- Lies between a clamp casting and the pane above a glass door, so that metal never bears on glass and the grip lasts.
- Two lie on each face of 10 mm glass. One is taken off each face for 12 mm glass, and the castings must then stand the same distance apart.
- Clamping force: 12 kN over the gasket, from two screws.
- Positions from the free end (x) of the cover over the casting's arm and the cover's edge away from the door (y), both 1.2 mm outside the casting: bosses 13 mm across, with 0.8 mm root radii, at (17, 16) and (108, 15). The glass has a 20 mm hole round the first and a notch 20 mm wide, open to the cut-out, round the second.
- The casting's arm covers y 1.2 to 51.8. The neighbouring pane starts at x 168.
- The glass is cut away beyond y 25, from x 66 on. From there the cut's flank runs back towards the free end at 33°, past (28, 50). A block on one of the two castings fills this cut-out to within 2 mm of the glass.
- Four per fitting, 80,000 a year.

Swapping 10 for 12 mm glass adds 1 mm to each side of the middle plane, so one gasket must be exactly 1 mm thick. Rubber would creep and let the screws go slack. Compressed aramid-fibre sheet, NBR bound, is a hard gasket card that keeps their pull.

The outline follows the glass: 160 mm long and 47 mm wide at the free end, narrowing along the 33° flank to a 22 mm strip. It stays about 2 mm inside the casting's edge, out of sight. Some 4,000 mm² bear on glass, so 12 kN makes about 3 MPa on average.

Two 14.6 mm holes clear the bosses and their root radii, and hang the gasket in place without glue. The narrowest web, between a hole and the cut-out, is 2.7 mm. A steel-rule die cuts it cleanly, with 2 mm corner radii.

CAD program (CadQuery, mm):

```python
"""Overpanel gasket."""

from math import radians, tan
import cadquery as cq

LENGTH = 218
ARM, LEG = 53, 50
LEG_X = LENGTH - LEG  # the sidelight's edge
CROOK_R = 5
SHEET = 0.8
GASKET = 1
GASKET_INSET, GASKET_R = 3, 2
PIVOT_FAR = 65  # from the sidelight's edge
PIVOT_NEAR = 55
MID_X = LEG_X - (PIVOT_FAR + PIVOT_NEAR) / 2
HOLE_UP = 37
HOLE_END = 17
NOTCH_UP = 38  # the screw by the pivot passes through a round notch, 20 wide, in the overpanel's cut-out
AT_ARM = (HOLE_END, ARM - HOLE_UP)
AT_PIVOT = (MID_X, ARM - NOTCH_UP)
BOSS_D = 13
INSET = SHEET + 0.4
ROOT_R = 0.8
BLOCK_X = 30
BLOCK_FOOT = 27
BLOCK_SLOPE = 33
BLOCK_ROOM = 2
BLOCK_END = LEG_X - CROOK_R
BLOCK_TOP = ARM - INSET - 1


def block_plan(grow=0):
    """The outline of the casting's block in the glass's cut-out; grown by BLOCK_ROOM, it gives the edge of the glass."""
    heel = BLOCK_X + (BLOCK_TOP - BLOCK_FOOT) / tan(radians(BLOCK_SLOPE))
    plan = (
        cq.Workplane("XY")
        .polyline([(BLOCK_X, BLOCK_TOP), (heel, BLOCK_FOOT), (BLOCK_END, BLOCK_FOOT), (BLOCK_END, BLOCK_TOP)])
        .close()
    )
    if grow:
        plan = plan.offset2D(grow, "intersection")
    return plan


gasket = (
    cq.Workplane("XY", origin=(GASKET_INSET, GASKET_INSET, 0))
    .box(BLOCK_END - GASKET_INSET, ARM - 2 * GASKET_INSET, GASKET, centered=False)
    .cut(block_plan(BLOCK_ROOM).extrude(GASKET))
    .edges("|Z")
    .fillet(GASKET_R)
    .faces(">Z")
    .workplane(origin=(0, 0, 0))
    .pushPoints([AT_ARM, AT_PIVOT])
    .hole(BOSS_D + 2 * ROOT_R)
)

result = gasket
```
